A toothed belt runs along the outside of a robot's forearm and has to be shut in. Datum: bend axis on the forearm's machined side face; x forward, z up, heights outward.

- Face: rounded 48 mm about (−254, 51) and 46 mm about the axis, shallow curves between
- M4 threads at (−215, 8), (−126, −1), (−43, −27), (−215, 93), (−118, 81), (−33, 56)
- Motor pulley at (−257, 51): 19.5 mm high, on a 47 × 64 mm plate
- Driven pulley on the axis: belt radius 14 mm; screw head up to 21.2 mm
- Its mirror image covers the far side: motor at (−189, 49), belt radius 29.6 mm, 19 mm high
- Spatter, knocks; slim, for reaching into work
- 1,500 a year

The tallest thing underneath is the screw head at 21.2 mm. The cover is 25 mm high with a 2.5 mm wall, so 22.5 mm remain inside and 1.3 mm of air.

It is injection moulded in ABS and pulled straight off the face, with 2° of draft. A 3 mm flange follows the forearm's outline and takes six screws outside the raised part, where a key reaches them.

The raised part joins three forms: a round of 41 mm radius over the motor plate, one of 39 mm at the bend axis, and a band between them along the belt. The front round is larger than this side's small pulley needs. It is sized for the far side's 29.6 mm belt radius, so that both covers share one shape. That belt also sets the band's lower front corner, at (−1, −35). With the corner 2 mm higher, the belt would pass the wall with 0.1 mm of air where the band's lower edge meets the front round, less than a moulding's scatter. Here it has 1.5 mm, and the nearest screw head lies 1 mm beside the raised part. The crown's edge is rounded by 8 mm, so it slides off a workpiece that it brushes.

The part in build123d (millimetres):

```python
"""Right belt cover. The bend axis is at x = 693, z = 0; the forearm's face is y = 0, and heights run toward -y."""

import cmath
import math
from collections import namedtuple
from build123d import *

BEND_X = 693  # bend axis ahead of the elbow
DRAFT = 1.2
LEAD_IN = 0.5
PITCH = {3: 0.5, 4: 0.7, 5: 0.8, 6: 1, 8: 1.25, 10: 1.5, 12: 1.75, 16: 2, 20: 2.5}
CLEAR = {3: 3.4, 4: 4.5, 5: 5.5, 6: 6.6, 8: 9, 10: 11, 12: 13.5, 16: 18}
HUB = "hub"  # marks a circle about its centre in an outline; other entries are rounded corners


class Datum:
    """A working face. Points on it are (x, y), (x, z) or (y, z), from whichever side it is seen."""

    def __init__(self, origin, x_dir, normal, hand=1):
        self.plane, self.hand = Plane(origin, x_dir, normal), hand

    def at(self, u=0, v=0, h=0, turn=0):
        return self.plane.location * Pos(u, v * self.hand, h) * Rot(0, 0, turn * self.hand)

    def up(self, h):
        return Datum(self.at(h=h).position, self.plane.x_dir, self.plane.z_dir, self.hand)

    def back(self):
        return Datum(self.plane.origin, self.plane.x_dir, -self.plane.z_dir, -self.hand)


def near(y):
    return Datum((0, y, 0), (1, 0, 0), (0, -1, 0))


def disc(r, about=(0, 0)):
    return [(*about, r, HUB)]


def arcs(marks, inset=0):
    """(centre, radius, heading, turn) of each arc of an anticlockwise outline; tangents join them, and hollow arcs have a negative radius."""
    spots = [complex(m[0], m[1]) for m in marks]
    hubs = [m[2] if HUB in m else 0 for m in marks]
    if len(marks) == 1:
        return [(spots[0], hubs[0] - inset, a, math.pi) for a in (0.5 * math.pi, 1.5 * math.pi)]
    ways = [cmath.phase(b - a) + math.asin((p - q) / abs(b - a)) for a, b, p, q in zip(spots, spots[1:] + spots[:1], hubs, hubs[1:] + hubs[:1])]
    found = []
    for k, mark in enumerate(marks):
        way, turn = ways[k - 1], (ways[k] - ways[k - 1]) % math.tau
        if hubs[k] < 0 or not hubs[k] and turn > math.pi:
            turn -= math.tau
        if hubs[k]:
            found.append((spots[k], hubs[k] - inset, way, turn))
        else:
            r = max(mark[2] - inset, min(mark[2], 6)) if turn > 0 else -mark[2] - inset
            found.append((spots[k] + cmath.rect((r + inset) / math.cos(turn / 2), way + turn / 2) * 1j, r, way, turn))
    return found


def arc_point(arc, share):
    centre, r, way, turn = arc
    return centre - 1j * r * cmath.exp(1j * (way + turn * share))


def outline(datum, marks, inset=0):
    """The sketch of an outline on a face."""
    with BuildSketch(datum.plane) as sketch:
        if len(marks) == 1:
            with Locations((marks[0][0], marks[0][1] * datum.hand)):
                Circle(marks[0][2] - inset)
        else:
            bends = [[(p.real, p.imag * datum.hand) for p in (arc_point(a, s) for s in (0, 0.5, 1))][::datum.hand] for a in arcs(marks, inset)][::datum.hand]
            with BuildLine():
                for k, bend in enumerate(bends):
                    if math.dist(bends[k - 1][2], bend[0]) > 1e-6:
                        Line(bends[k - 1][2], bend[0])
                    if math.dist(bend[0], bend[2]) > 1e-6:
                        ThreePointArc(*bend)
            make_face()
    return sketch.sketch


def boss(datum, marks, height, edge=0, draft=DRAFT, inset=0):
    """An outline drawn up from a face with draft, its top edge rounded."""
    with BuildPart() as part:
        extrude(outline(datum, marks, inset), height, dir=datum.plane.z_dir, taper=draft)
        if edge:
            fillet(part.faces().sort_by(Axis(datum.plane.origin, datum.plane.z_dir))[-1].edges(), edge)
    return part.part


def spun(points, at=Location()):
    """A solid of revolution through (diameter, z) points."""
    with BuildPart() as part:
        with BuildSketch(Plane.XZ):
            Polygon(*[(d / 2, z) for d, z in points], align=None)
        revolve(axis=Axis.Z)
    return part.part.moved(at)


Flat = namedtuple("Flat", "datum marks height")  # faced down to the datum
Pocket = namedtuple("Pocket", "datum marks height")  # the datum is its floor
Bore = namedtuple("Bore", "datum points d depth cored", defaults=[0])  # from here on the datum is the mouth
Seat = namedtuple("Seat", "datum points d depth cored", defaults=[0])  # fine bored to H7 up to 100 across, milled above that; with a lead-in
Cone = namedtuple("Cone", "datum points d depth", defaults=[2])  # 30 degree lead-in of a bore that an O-ring enters
Sink = namedtuple("Sink", "datum points d depth")  # a large twist drill, which leaves its 118 degree point
Ream = namedtuple("Ream", "datum points d depth")
Tap = namedtuple("Tap", "datum points d depth fine", defaults=[0])  # fine: the pitch, where it is not the coarse one
DRILL_POINT = math.tan(math.radians(20)) / 2  # cone of a 140 degree drill, in diameters
CONE_SLOPE = math.tan(math.radians(30))


def pitch_of(tap):
    return tap.fine or PITCH[tap.d]


def pilot_hole(cut):
    """Diameter and full depth of the drilled hole."""
    if isinstance(cut, Tap):
        return round(cut.d - pitch_of(cut) + 0.01, 1), cut.depth + 1.6 * pitch_of(cut)
    return (round(cut.d - 0.2, 1), cut.depth + 1) if isinstance(cut, Ream) else (cut.d, cut.depth)


def machine(cuts):
    """Takes the machined features off the piece that is being built."""
    waste = []
    for cut in cuts:
        if isinstance(cut, (Flat, Pocket)):
            waste += extrude(outline(cut.datum, cut.marks), cut.height, dir=cut.datum.plane.z_dir, mode=Mode.PRIVATE).solids()
            continue
        if isinstance(cut, Bore):
            wall = [(cut.d, 1), (cut.d, -cut.depth), (0, -cut.depth)]
        elif isinstance(cut, Seat):
            wall = [(cut.d + 2 * LEAD_IN + 0.6, 0.3), (cut.d, -LEAD_IN), (cut.d, -cut.depth), (0, -cut.depth)]
        elif isinstance(cut, Cone):
            wall = [(cut.d + 2 * CONE_SLOPE * (cut.depth + z), z) for z in (0.3, -cut.depth - 0.3)] + [(0, -cut.depth - 0.3)]
        else:
            d, depth = pilot_hole(cut)
            wall = [(cut.d, 1), (cut.d, -cut.depth)] + [(d, -cut.depth), (d, -depth)] * (d < cut.d) + [(0, -depth - d * (0.3 if isinstance(cut, Sink) else DRILL_POINT))]
        tool = spun([(0, wall[0][1]), *wall])
        waste += [tool.solid().moved(cut.datum.at(*p)) for p in cut.points]
    if waste:
        add(waste, mode=Mode.SUBTRACT)


def turn(shape):
    """Revolves a turned contour into the piece that is being built."""
    inside = shape.inside or [(0, shape.outside[0][1]), (0, shape.outside[-1][1])]
    with BuildSketch(Plane.XZ) as half:
        Polygon(*[(d / 2, z) for d, z in [*shape.outside, *inside[::-1]]], align=None)
    revolve(half.sketch, Axis.Z)


SHELL = 3  # thickness of the flange; the raised part's wall is BELT_SHELL
BEND_AT = (BEND_X, 0)
FORK_SIDE = [(439, 51, 48, HUB), (546, 2, 400), (*BEND_AT, 46, HUB), (560, 100, 600)]
FORK_CROWN = [disc(41, FORK_SIDE[0][:2]), disc(39, BEND_AT), [(436, 14.5, 12), (547, 12, 380), (692, -35, 12), (706, 31, 12), (558, 90.5, 540), (436, 87.5, 12)]]  # the corner at z = -35 keeps the far side's belt off the wall
FORK_COVER_HOLES = [(478, 8), (567, -1), (650, -27), (478, 93), (575, 81), (660, 56)]
BELT_SHELL = 2.5


def belt_cover_form(inset):
    with BuildPart() as part:
        for crown in FORK_CROWN:
            add(boss(near(inset), crown, 25, 8 - inset, 2, inset))
        if not inset:
            add(boss(near(0), FORK_SIDE, SHELL, 1.5))
    return part.part


with BuildPart() as part:
    add(belt_cover_form(0))
    add(belt_cover_form(BELT_SHELL), mode=Mode.SUBTRACT)
    machine([Bore(near(-SHELL), FORK_COVER_HOLES, CLEAR[4], SHELL)])

result = part.part
```
